Please draw the wing rib that stands 200 mm from the aircraft's centre line, behind the main spar. Two per aircraft, 120 a year.

Datum: chord line at the spar's centre, x forward, z up, in mm. The spar's flat rear face is at x = -14. The inner faces of the two plastic skins are at:

| x | Upper | Lower |
|---|---|---|
| -14 | 20.0 | -9.0 |
| -100 | 14.2 | -5.9 |
| -168 | 3.4 | -1.0 |

Behind x = -168 the skins close on each other. Two spanwise webs, 3 thick, cross the rib with their middles at x = -60.5 and -110.5. They are dropped in from above after the rib is bonded, and are slotted from below up to z = 3. A 4 mm cable runs spanwise at x = -21, z = 5.5.

In a 4 g pull-up the rib gathers about 70 N of lift and must keep the skins in shape.

Stiffness for little weight, and a good glue edge, matter more here than strength: 70 N is spread along some 150 mm of skin. Plywood 3 mm thick gives both, bonds well to skin and spar, and is cut by laser with all its slots in one pass. It is sealed afterwards against damp.

The rib runs from the spar's rear face to x = -168. Its edges stay 0.15 mm inside the skins, which is room for the glue.

Two slots 3.2 mm wide are open at the top and reach down to z = 3. The webs drop into them and meet the rib half way, so neither piece is cut through and the parts hold each other upright while the glue sets.

An 8 mm hole at x = -21 passes the cable with 2 mm to spare all round. There are two more holes, 14 and 9 mm, between the slots and the spar and between the two slots.

The part in CadQuery (millimetres):

```python
"""Inner rib. From the main spar aft."""

import math
import cadquery as cq

UPPER = 1
LOWER = -1
WING_WALL = 1.4
SEAM = 0.09
BOND = 0.15
THIN_PLY = 3
WING_JOINT = 770
CENTRE = [(-40, 168, 250, 25, 14, 2.3), (0, 175, 255, 25, 14, 2.3), (40, 168, 250, 25, 14, 2.3), (70, 140, 236, 24, 13, 2.3),
          (100, 100, 216, 23, 12, 2.3), (140, 73, 200, 22, 11, 2.3), (200, 65, 192, 21.5, 10.5, 2.3), (WING_JOINT, 62, 178, 21.5, 10.5, 2.3)]
EDGE = 0.5                          # half the trailing edge's thickness
SPAR_W, CENTRE_SPAR = 5.5, (28, 3, 3)      # spar's height; side, wall, corner
LEAD_X = -21
RIBS = {"Inner rib": (CENTRE, 200)}
WEB_X, REAR_WEB_X, LAP_Z = -62, -112, 3
FLAP_CHORD = 45
FLAP_R = 6.3


def sin(degrees):
    return math.sin(math.radians(degrees))


def steps(start, end, count):
    return [start + (end - start) * k / count for k in range(count + 1)]


def glide(rows, x):
    """The row at x, on curves that pass through the rows and never overshoot them."""
    k = min(max(sum(row[0] <= x for row in rows) - 1, 0), len(rows) - 2)
    rate = lambda i, c: (rows[i + 1][c] - rows[i][c]) / (rows[i + 1][0] - rows[i][0])
    blend = lambda p, q: 2 * p * q / (p + q) if p * q > 0 else 0
    h = rows[k + 1][0] - rows[k][0]
    t, row = (x - rows[k][0]) / h, []
    for c in range(1, len(rows[0])):
        a, b, m = rows[k][c], rows[k + 1][c], rate(k, c)
        p, q = blend(rate(k - 1, c), m) if k else m, blend(m, rate(k + 1, c)) if k < len(rows) - 2 else m
        row.append(a + t * h * m if not 0 <= t <= 1 else
                   (1 + 2 * t) * (1 - t) ** 2 * a + t * (1 - t) ** 2 * h * p + t * t * (3 - 2 * t) * b + t * t * (t - 1) * h * q)
    return row


def foil_height(row, side, x):
    """A wedge up to the hinge line, a smooth rise to the spar, and an elliptic nose."""
    nose, tail, above, below, rise = row
    crest, hinge = above if side == UPPER else below, FLAP_R + side * rise
    slope, run = (hinge - EDGE) / FLAP_CHORD, tail - FLAP_CHORD
    if x >= 0:
        return crest * math.sqrt(max(1 - (x / nose) ** 2, 0))
    t = (x + run) / run
    return hinge + slope * run * t if t < 0 else hinge + (crest - hinge) * t * t * (3 - 2 * t) + slope * run * t * (1 - t) ** 2


def foil_outline(row, side, aft, fore):
    return [(x, foil_height(row, side, x)) for x in steps(-row[1], 0, aft)[:-1] + [row[0] * sin(a) for a in steps(0, 90, fore)]]


def foil_inside(rows, y, side, inset):
    """A dense run of (x, height) that far inside the upper or lower skin, from where it leaves the seam to where it meets it."""
    here, inboard, outboard = (foil_outline(glide(rows, abs(y) + d), side, 60, 60) for d in (0, -1, 1))
    run = []
    for (x0, h0), (x, h), (x1, h1), a, b in zip(here[:1] + here, here, here[1:] + [(here[-2][0], -here[-2][1])], inboard, outboard):
        length = math.hypot(x1 - x0, h1 - h0)
        nx, nh = (h0 - h1) / length, (x1 - x0) / length
        depth = inset * math.hypot(1, ((b[0] - a[0]) * nx + (b[1] - a[1]) * nh) / 2)
        run.append((x - nx * depth, h - nh * depth))
    first = next(k for k, p in enumerate(run) if p[1] > SEAM)
    last = next(k for k in range(first, len(run)) if run[k][1] <= SEAM)
    cross = lambda a, b: (a[0] + (b[0] - a[0]) * (SEAM - a[1]) / (b[1] - a[1]), SEAM)
    return [cross(*run[first - 1:first + 1]), *run[first:last], cross(*run[last - 1:last + 1])]


def height_at(run, x):
    k = min(max(sum(p[0] <= x for p in run), 1), len(run) - 1)
    (x0, h0), (x1, h1) = run[k - 1], run[k]
    return h0 + (h1 - h0) * (x - x0) / (x1 - x0)


def rib_outline(rows, ys, x0, x1):
    """A rib from x0 to x1 that fits inside the skins at all these stations: its x is the chord, its y the height."""
    xs = [x0 + (x1 - x0) * sin(a) / sin(75) for a in steps(0, 75, 20)]
    edges = []
    for side in (LOWER, UPPER):
        runs = [foil_inside(rows, y, side, WING_WALL + BOND) for y in ys]
        edges.append([(x, side * min(height_at(run, x) for run in runs)) for x in xs][::-side])
    lower, upper = edges
    parameters = list(range(len(xs)))
    return (
        cq.Workplane("XY")
        .spline(lower, parameters=parameters)
        .lineTo(*upper[0])
        .spline(upper[1:], parameters=parameters, includeCurrent=True)
        .close()
    )


rows, y = RIBS["Inner rib"]
aft = 24 - glide(rows, y)[1]

result = rib_outline(rows, [y - 2, y + 2], aft, -CENTRE_SPAR[0] / 2 - 0.1).extrude(THIN_PLY)

# half laps for the webs, open at the top
laps = (
    cq.Workplane("XY")
    .pushPoints([(x + THIN_PLY / 2, LAP_Z + 20) for x in (WEB_X, REAR_WEB_X)])
    .rect(THIN_PLY + 0.2, 2 * 20.05)
    .extrude(THIN_PLY)
)
result = result.cut(laps)

# round holes (x, y, d)
for hole_x, hole_y, d in [(LEAD_X, SPAR_W, 8), (-40, 5, 14), (-82, 4, 9)]:
    result = result.cut(cq.Workplane("XY").center(hole_x, hole_y).circle(d / 2).extrude(THIN_PLY))
```
